Four of these hold up the load plate of a small goods robot, above its electronics deck. We need 600 a year.

Background: the robot carries 80 kg, not always centred, and brakes at up to 1.7 m/s².

Requirements, measured up from the deck's top face on the post's axis:
- The load plate's underside lies at 179 mm.
- From below, an M8 stud stands 13 mm out of the deck.
- From above, an M8 screw reaches 12 mm below the plate's underside.
- Worst load: 430 N down, and 34 N sideways at the top.
- Neighbouring parts leave 13 mm free round the axis.
- An assembler must be able to tighten it onto the stud with a spanner.

Strength hardly matters here: 430 N on about 370 mm² of net section is 1 MPa, and 34 N at the end of 179 mm bends it by about 6 MPa. What counts is an exact length, good threads and a flat for the spanner.

Hexagon bar answers all three. I take aluminium 6061-T6, 22 mm across flats. Its corners reach 12.7 mm from the axis, just inside the 13 mm allowed, and leave a broad ring round each M8 thread to seat on deck and plate.

The bar is faced to 179 mm in the lathe, then drilled and tapped at both ends. The threads are 18 mm deep, more than twice their diameter as suits aluminium, and swallow the 13 mm stud and the 12 mm screw without bottoming. Both ends are alike, so it can't be fitted upside down.

The model, in FreeCAD:

```python
"""Upper post."""

import math
import FreeCAD as App
import Part
from FreeCAD import Vector

WALL = 3
HEIGHT = 421
UPPER_DECK_Z = 227
UPPER_DECK_T = 4
BAY_Z = UPPER_DECK_Z + UPPER_DECK_T
LOAD_TOP = HEIGHT - WALL
LOAD_T = 8
LOAD_Z = LOAD_TOP - LOAD_T
POST_AF = 22
M8_DEPTH = 18
PITCH = {3: 0.5, 4: 0.7, 5: 0.8, 6: 1, 8: 1.25}
TAP_DRILL = {3: 2.5, 4: 3.3, 5: 4.2, 6: 5, 8: 6.8}


def drilled_depth(size, depth):
    return depth + 4 * PITCH[size]


def blind_thread(size, depth):
    """A tapped blind hole with its chamfer and the drill's point, from z = 0 downward."""
    core, deep = TAP_DRILL[size] / 2, drilled_depth(size, depth)
    point = core / math.tan(math.radians(59))
    chamfer = Part.makeCone(size / 2, size / 2 + 0.3, 0.3, Vector(0, 0, -0.3))
    thread = Part.makeCylinder(size / 2, depth - 0.3, Vector(0, 0, -depth))
    drill = Part.makeCylinder(core, deep - depth, Vector(0, 0, -deep))
    tip = Part.makeCone(0, core, point, Vector(0, 0, -deep - point))
    return chamfer.multiFuse([thread, drill, tip]).removeSplitter()


def hexagon(across):
    radius = across / 2 / math.cos(math.radians(30))
    angles = [math.radians(60 * i) for i in range(6)]
    points = [Vector(radius * math.cos(a), radius * math.sin(a), 0) for a in angles]
    return Part.Face(Part.makePolygon(points + [points[0]]))


across = POST_AF
length = LOAD_Z - BAY_Z
size = 8
depth = M8_DEPTH

bar = hexagon(across).extrude(Vector(0, 0, length))
hole = blind_thread(size, depth)
bar = bar.cut(hole.rotated(Vector(0, 0, 0), Vector(1, 0, 0), 180))
bar = bar.cut(hole.translated(Vector(0, 0, length)))

result = bar
Part.show(result)
```
